A child's bedside clock needs an outer cover through which a face, digits and a night light glow, with a front that is blank when dark; 30,000 a year. Measured from the table and the plan's centre (x right, y back, z up, mm), it meets an oval base of 101.6 x 78.6 (superellipse, exponent 2.6) at z 5.5. It is lowered over the finished core and held by four 8 wide hooks with 0.6 barbs at z 14.4, x ±10 in front and ±28 behind, and by two 2.5 screws behind at x ±11, z 82. At the back it must clear a play button and plug recess within x ±15, up to z 20.5, and an 8.8 knob hub at z 82; pass sound inside a 34 foam ring at z 47, which it slides over; and vent warm air under the 33 knob. A 2 mm microphone port opens at the front seam.

The cover must scatter light evenly, so it is a plain 2 mm wall of diffusing PC, injection moulded from the crown. Bosses or ribs would show as shadows, so there are none. The sides lean 1.7°, which frees the deep core.

The front hooks get blind pockets 0.7 deep, leaving 1.3 of wall and an unbroken face. They undercut the core, so a lifter in the core forms each. The rear hooks get windows. With the sound outlets, vents and screw holes, these all lie at the back, where one slide forms them.

A bay 31 wide, up to z 21.5, is open below, so the shell passes the button as it comes down. Its upper edge is bevelled inside to ride over the foam ring. Sixty-one holes of 2 mm give 192 mm² for sound, and six of 4 mm give 75 mm² for warm air. The screw holes are 3.2 wide, so the seam alone sets the height.

CAD program (CadQuery, mm):

```python
"""Shell."""

import math
import cadquery as cq

HEIGHT = 140
WIDTH = 103
DEPTH = 80  # front to back
PLAN_N = 2.6  # fullness of the oval plan; 2 is an ellipse
TAPER = 1.7  # lean of the sides, degrees
RISE = 49  # of the dome
DOME_N = 2.25  # fullness of the dome
SEAM = 5.5  # where the shell meets the base
RIM_EDGE = [(SEAM, 0.7), (SEAM + 0.4, 0.25), (SEAM + 1.2, 0)]  # the shell's rounded lower edge: height, inset
PORT = 2  # microphone port in the seam
WALL = 2
FRONT_HOOK, BACK_HOOK = (10, -37.8, -86), (28, 34.4, 70)  # x, y, facing: two pairs of hooks rise from the lip and snap into the shell
HOOK_TOP = 18
CATCH_Z = 14.4
CATCH_ANGLE = 50  # the barb's underside, from the vertical: it holds the seam shut and lets go when the seam is prised
POCKET_W, POCKET_D, WINDOW_H = 9.4, 0.7, 3.2  # blind pockets in the shell's front, windows in its back
RIM_LEAD_IN = (0.4, 1.5)
BAY_W, BAY_TOP, BAY_R, BAY_LEAD_IN = 31, 21.5, 4, (0.8, 2.5)  # the notch for button and plug: width, top, corner radius, and the bevel inside its upper edge (depth, height)
DUCT_BORE = 3.2
MIC_AT = (0, -31.5)
KNOB_Z = 82
KNOB_HOLE = 10
SHELL_SCREWS, SHELL_SCREW_Y = [(-11, KNOB_Z), (11, KNOB_Z)], 37.1  # they lock the shell and tie the chassis's top to it
SHELL_CLEAR, SPOT_FACE = 3.2, 5.6  # wide holes leave the seam as the shell's only seat
VENT, VENT_R, VENT_STEP = 4, 11, 36  # warm air leaves by three holes above the shaft and three below
SPEAKER_Z = 47
GRILLE_HOLE, GRILLE_PITCH, GRILLE_RINGS = 2, 3.6, 4
LEAN = math.tan(math.radians(TAPER))


def rear(y, x=0, z=0):
    """A workplane at y that faces the back; on it x runs to the product's left and y runs up."""
    return cq.Workplane(cq.Plane(origin=(x, y, z), xDir=(-1, 0, 0), normal=(0, 1, 0)))


def oval(inset, z=0, shrink=1):
    """The plan, inset from the widest line; toward the crown it shrinks and rounds off to an ellipse."""
    n, points = 2 + (PLAN_N - 2) * shrink, []
    for k in range(32):
        c, s = math.cos(k * math.pi / 16), math.sin(k * math.pi / 16)
        r = shrink * (abs(c) ** n + abs(s) ** n) ** (-1 / n)
        points.append(cq.Vector((WIDTH / 2 - inset) * r * c, (DEPTH / 2 - inset) * r * s, z))
    return cq.Wire.assembleEdges([cq.Edge.makeSpline(points, periodic=True, parameters=list(range(33)))])


def dome(inset, foot):
    """The solid inside the outer skin, or inside a surface that lies inset under it, from the height foot up."""
    shoulder = HEIGHT - RISE
    rows = [(foot + (shoulder - foot) * k / 11, 1) for k in range(11)]
    for k in range(10):
        c, s = math.cos(math.radians(87.5 * k / 9)), math.sin(math.radians(87.5 * k / 9))
        r = (c**DOME_N + s**DOME_N) ** (-1 / DOME_N)
        rows.append((shoulder + (RISE - inset) * r * s, r * c))
    sections = [oval(inset + (z - RIM_EDGE[-1][0]) * LEAN, z, shrink) for z, shrink in rows]
    return cq.Workplane(obj=cq.Solid.makeLoft(sections))


def along_wall(rows):
    """A solid that follows the inside of the shell's sides. rows: height, and the gap to the wall there."""
    sections = [oval(WALL + (z - RIM_EDGE[-1][0]) * LEAN + gap, z) for z, gap in rows]
    return cq.Workplane(obj=cq.Solid.makeLoft(sections, True))


def catch_row(depth):
    """The row of the snaps' holding face, that deep in the wall."""
    return CATCH_Z + depth / math.tan(math.radians(CATCH_ANGLE)), -depth


def grille(y, length):
    holes = rear(y, z=SPEAKER_Z).circle(GRILLE_HOLE / 2)
    for ring in range(1, GRILLE_RINGS + 1):
        holes = holes.polarArray(ring * GRILLE_PITCH, 0, 360, 6 * ring).circle(GRILLE_HOLE / 2)
    return holes.extrude(length)


def microphone_port():
    return cq.Workplane("XZ", origin=(0, MIC_AT[1] - DUCT_BORE / 4, SEAM)).circle(PORT / 2).extrude(30)


def shell_rim():
    return cq.Workplane(obj=cq.Solid.makeLoft([oval(inset, z) for z, inset in RIM_EDGE]))


def shell_skin():
    return dome(0, RIM_EDGE[-1][0])


def shell_room():
    return dome(WALL, SEAM - 1)


def rim_lead_in():
    depth, height = RIM_LEAD_IN
    return along_wall([(SEAM - height, -2 * depth), (SEAM + 2 * height, depth)])


def shell_pockets():
    """Two shallow pockets inside the rim take the base's front hooks"""
    floor = catch_row(POCKET_D)
    x, y, _ = FRONT_HOOK
    blocks = (
        cq.Workplane("XY")
        .pushPoints([(-x, y), (x, y)])
        .box(POCKET_W, 10, 2 * HOOK_TOP, centered=(True, True, False))
    )
    return along_wall(
        [catch_row(-0.3), floor, (floor[0] + 0.8, -POCKET_D), (HOOK_TOP + 0.3, 0.2)]
    ).intersect(blocks)


def bay_lead_in():
    """The bay's upper edge is bevelled inside, so that it rides over the speaker's outlet seal"""
    depth, height = BAY_LEAD_IN
    block = cq.Workplane("XY").box(BAY_W - 2, DEPTH, HEIGHT, centered=(True, False, False))
    return along_wall(
        [(BAY_TOP - BAY_R + 1, -depth), (BAY_TOP + 0.1, -depth), (BAY_TOP + height, 0.1)]
    ).intersect(block)


def shell_openings():
    """On the back, one under the other: the knob's hole among screw holes and vents, the sound outlets, and the bay for button and plug between the hooks' windows"""
    y, length = DEPTH / 2 - 12, 22
    holes = rear(y, z=KNOB_Z).circle(KNOB_HOLE / 2)
    for middle in (90, 270):
        holes = holes.polarArray(VENT_R, middle - VENT_STEP, VENT_STEP, 3, fill=False).circle(VENT / 2)
    holes = holes.extrude(length)
    screws = rear(y).pushPoints(SHELL_SCREWS).circle(SHELL_CLEAR / 2).extrude(length)
    bay = rear(y).rect(BAY_W, 2 * BAY_TOP).extrude(length).edges("|Y").fillet(BAY_R)
    window_z = CATCH_Z + WINDOW_H / 2
    windows = (
        rear(y)
        .pushPoints([(-BACK_HOOK[0], window_z), (BACK_HOOK[0], window_z)])
        .rect(POCKET_W, WINDOW_H)
        .extrude(length)
        .edges("|Y")
        .fillet(0.5)
    )
    spot_faces = (
        rear(SHELL_SCREW_Y)
        .pushPoints(SHELL_SCREWS)
        .circle(SPOT_FACE / 2)
        .extrude(DEPTH / 2 + 10 - SHELL_SCREW_Y)
    )
    return holes.union(screws).union(grille(y, length)).union(bay).union(windows).union(spot_faces)


result = (
    shell_skin()
    .union(shell_rim())
    .cut(shell_room())
    .cut(rim_lead_in())
    .cut(shell_pockets())
    .cut(shell_openings())
    .cut(bay_lead_in())
    .cut(microphone_port())
)
```
